A lift outside a vacuum chamber moves a wafer stage up and down. The carriage joins the lift screw to the head of the stage's bellows. Heights count from the head's underside; x runs from the screw's axis toward the stage, y to the rear.

- Head: 304L, 114 mm round, axis at x = 152, heights 0 to 40. The joint is permanent.
- Load: 560 N downward on the head's axis; at the lower stop, which is under the bush at x = 56, also 2500 N downward from the nut.
- Screw nut: bronze, body 30 mm thick and 30 high, flange below with four M4 screws on a 39 mm circle.
- Guide bushes: 30.04 mm at x = -56, 38.04 mm at x = 56, rims resting at height 30. They must be parallel to the screw.
- Upper stop: a 6 x 35 mm pin at x = -27, y = 20 must end at height 55.
- Two inductive switches end at y = -29 and must sense the carriage. Their strip lies at y = -30.
- 20 a year.

The carriage is an arm that hangs the stage beside the screw, and three bores in it must stay parallel.

- **Material:** 304L flat bar, because it is welded to a 304L head. The switches sense it directly.
- **Order:** the outline is milled first, with a hollow of 114 mm diameter that fits round the head. The seats for bushes and nut are bored after welding, since the weld's heat would pull finished bores out of line.
- **Section:** 56 mm wide and 30 high. Its front passes 1 mm from the switches and 2 mm from their strip.
- **Strength:** the weakest place is beside the 38 mm seat, where 18 mm of width remains. At the lower stop it sees up to 2500 x 56/(18 x 30²/6) = 52 MPa.
- **Seats:** 30 and 38 mm for the bushes, 0.04 mm tight, with a lead-in on top. The nut's bore is 30.2 mm; its flange screws to four M4 threads in the underside.
- **Stop:** a reamed hole 10 mm deep leaves 25 mm of the pin standing.

The part in OpenSCAD (millimetres):

```openscad
// Carriage.

$fn = 96;

CF63 = 114;  // outside diameter of a CF 63 flange
CX = 306;
LIFT_X = CX - 152;
ROD_SPAN = 112;
TOWER_W = 152;
CARRIAGE_T = 30;
CARRIAGE_D = 56;
NUT_CIRCLE = 39;
STOP_PIN = [-27, 20];
BUSH_SEATS = [30, 38];
NUT_SEAT = 30.2;
COARSE = 0.7;     // pitch of M4
TAP_DRILL = 3.3;  // core hole of M4
DRILL_POINT = tan(20) / 2;  // height of a 140 degree point per mm of drill
DOWEL_GRIP = 0.02;          // dowel holes are reamed so much under size
RODS = [[-ROD_SPAN / 2, 0], [ROD_SPAN / 2, 0]];
reach = CX - LIFT_X;
bevel = 3;
eps = 0.01;

module drill(d, at = [0, 0]) {
    translate([at[0], at[1], -eps])
        cylinder(d = d, h = CARRIAGE_T + 2 * eps);
}

// A stepped hole down from z = 0, with a drill point at its end.
module blind_hole(d, depth, core, end) {
    rotate_extrude()
        polygon([
            [0, eps], [d / 2, eps], [d / 2, -depth], [core / 2, -depth],
            [core / 2, -end], [0, -end - DRILL_POINT * core]
        ]);
}

// Blind threads from below; the core hole goes two pitches deeper.
module tap_under(d, depth) {
    rotate([180, 0, 0])
        blind_hole(d, depth, TAP_DRILL, depth + 2 * COARSE);
}

module ream(d, depth) {
    blind_hole(d, depth, round((d - 0.2) * 10) / 10, depth + 1);
}

// Chamfers the mouth of a hole in a face that looks up.
module lead_in(d, z, at, size = 0.5) {
    translate([at[0], at[1], z - size])
        cylinder(r1 = d / 2, r2 = d / 2 + size + eps, h = size + eps);
}

module outline() {
    left = -TOWER_W / 2;
    side = CARRIAGE_D / 2;
    polygon([
        [left + bevel, -side], [reach, -side], [reach, side],
        [left + bevel, side], [left, side - bevel], [left, -side + bevel]
    ]);
}

module carriage() {
    difference() {
        linear_extrude(CARRIAGE_T) outline();

        drill(CF63, [reach, 0], $fn = 288);
        for (i = [0, 1]) {
            drill(BUSH_SEATS[i], RODS[i]);
            lead_in(BUSH_SEATS[i], CARRIAGE_T, RODS[i]);
        }
        drill(NUT_SEAT);
        for (a = [45 : 90 : 315])
            rotate([0, 0, a]) translate([NUT_CIRCLE / 2, 0, 0]) tap_under(4, 10);
        translate([STOP_PIN[0], STOP_PIN[1], CARRIAGE_T]) ream(6 - DOWEL_GRIP, 10);
    }
}

carriage();
```
